This is the fixed half of a quadcopter's outrunner motor: it joins bearings, stator and arm. Heights are from the arm's face, on the motor's axis; x points outward along the arm.

- Arm: four M3 screws reach 3.5 mm in, on a 16 mm circle at 45° and 225° and a 19 mm circle at 135° and 315°.
- Two bearings, 9 mm outside and 4 mm wide, at 1.5 to 5.5 and 9.5 to 13.5 mm. The lower is pressed in from below, the upper from above.
- Stator: bore 10.6 mm with a flat 5.07 mm from the axis at +x, standing from 7.7 to 12.6 mm, bonded on.
- Terminal plate: 10 mm wide, lying at 3.7 mm height from 7.5 to 18 mm out on the −x side.
- The spinning ring, 28 mm outside, begins at 7 mm.

It carries 12 N of upward pull and 0.14 N m. Dust and knocks are normal. Yearly need: 4,000.

Both bearings and the stator must share one axis, so I turn the piece from 6061 aluminium bar and then mill the openings.

A central tube of 10.56 mm leaves 0.04 mm on the diameter for the stator's glue. The torque puts 0.14 / 0.00528 = 27 N on about 160 mm² of bond, under 0.2 MPa. A flat on the tube clocks the stator, and a 12 mm shoulder sets its height.

The bearing seats are 8.995 mm, a light press. Between them a 7.8 mm land stops each bearing at its depth.

The floor is 3.7 mm thick, so the screws get 3.5 mm of thread without coming through, and the terminal plate lies on it. A lip of 27.6 mm rises to 6.6 mm, 0.4 mm short of the spinning ring, and is cut away at −x for the terminals. Openings between eight spokes under the lip, and three curved slots in the floor, take out metal.

The part in build123d (millimetres):

```python
"""Motor base."""

import math
from build123d import *

MOTOR_HOLES = [(d / 2 * math.cos(math.radians(a)), d / 2 * math.sin(math.radians(a)))
               for d, a in ((16, 45), (19, 135), (16, 225), (19, 315))]  # 16 x 19 M3 motor face
TAB_PLAY = 0.2
MOTOR_D = 28
FOOT_D, FOOT_H, LIP_D, LIP_BORE, LIP_TOP, NOTCH_TOP, SPOKES, SPOKE_W = 24, 2.4, 27.6, 26, 6.6, 4.3, 8, 2.5
FLOOR_T, SHOULDER_D, TUBE_TOP, TUBE_LAND_D = 3.7, 12, 13.5, 7.8
FLOOR_SLOT_W, FLOOR_SLOT_R, FLOOR_SLOT_ARC, FLOOR_SLOT_ANGLES = 4.6, 8.5, 22, (-90, 0, 90)
BEARING_D = 9
BEARING_W = 4
BEARING_PRESS = 0.005
BEARING_SEAT_D = BEARING_D - BEARING_PRESS
BEARING_Z = (1.5, TUBE_TOP - BEARING_W)
GLUE_GAP, LEAD_IN = 0.04, 0.2
STATOR_BORE = 10.6
STATOR_Z = 7.7
STATOR_FLAT = 5.05  # from the axis; it lines up the sheets and clocks the stator on its tube
TAG_PLATE_W = 10
ON_FLOOR = (Align.CENTER, Align.CENTER, Align.MIN)


def section(points):
    """Half section (radius, z) of a turned piece."""
    with BuildSketch(Plane.XZ) as sketch:
        Polygon(*points, align=None)
    return sketch.sketch


def base_notch():
    """The openings under the base's lip, between the spokes."""
    with BuildSketch() as sketch:
        Circle(MOTOR_D / 2 + 4)
        Circle(FOOT_D / 2, mode=Mode.SUBTRACT)
        with PolarLocations(MOTOR_D / 2, SPOKES):
            Rectangle(MOTOR_D / 2, SPOKE_W, mode=Mode.SUBTRACT)
        fillet(sketch.vertices().filter_by(lambda v: math.hypot(v.X, v.Y) < LIP_D / 2), 1.25)
    return sketch.sketch


def floor_slots():
    with BuildSketch() as sketch:
        for angle in FLOOR_SLOT_ANGLES:
            SlotArc(Edge.make_circle(FLOOR_SLOT_R, Plane.XY, angle - FLOOR_SLOT_ARC / 2, angle + FLOOR_SLOT_ARC / 2), FLOOR_SLOT_W)
    return sketch.sketch


seat, land, tube = BEARING_SEAT_D / 2, TUBE_LAND_D / 2, (STATOR_BORE - GLUE_GAP) / 2
lower, upper = BEARING_Z[0] + BEARING_W, BEARING_Z[1]
with BuildPart() as base:
    revolve(section([(seat + LEAD_IN, 0), (FOOT_D / 2, 0), (FOOT_D / 2, FOOT_H), (LIP_D / 2, FOOT_H), (LIP_D / 2, LIP_TOP - 0.3),
                     (LIP_D / 2 - 0.3, LIP_TOP), (LIP_BORE / 2, LIP_TOP), (LIP_BORE / 2, FLOOR_T), (SHOULDER_D / 2, FLOOR_T),
                     (SHOULDER_D / 2, STATOR_Z), (tube, STATOR_Z), (tube, TUBE_TOP - LEAD_IN), (tube - LEAD_IN, TUBE_TOP),
                     (seat + LEAD_IN, TUBE_TOP), (seat, TUBE_TOP - LEAD_IN), (seat, upper), (land, upper), (land, lower),
                     (seat, lower), (seat, LEAD_IN)]), Axis.Z)
    extrude(base_notch(), NOTCH_TOP, mode=Mode.SUBTRACT)
    with Locations((-LIP_BORE / 2, 0, FLOOR_T)):
        Box(6, TAG_PLATE_W + TAB_PLAY, LIP_TOP, align=ON_FLOOR, mode=Mode.SUBTRACT)
    with Locations((STATOR_FLAT, 0, STATOR_Z)):
        Box(1, STATOR_BORE, TUBE_TOP, align=(Align.MIN, Align.CENTER, Align.MIN), mode=Mode.SUBTRACT)
    with BuildSketch():
        with Locations(*MOTOR_HOLES):
            Circle(3 / 2)
    extrude(amount=FLOOR_T, mode=Mode.SUBTRACT)
    extrude(floor_slots(), FLOOR_T, dir=(0, 0, 1), mode=Mode.SUBTRACT)

result = base.part
```
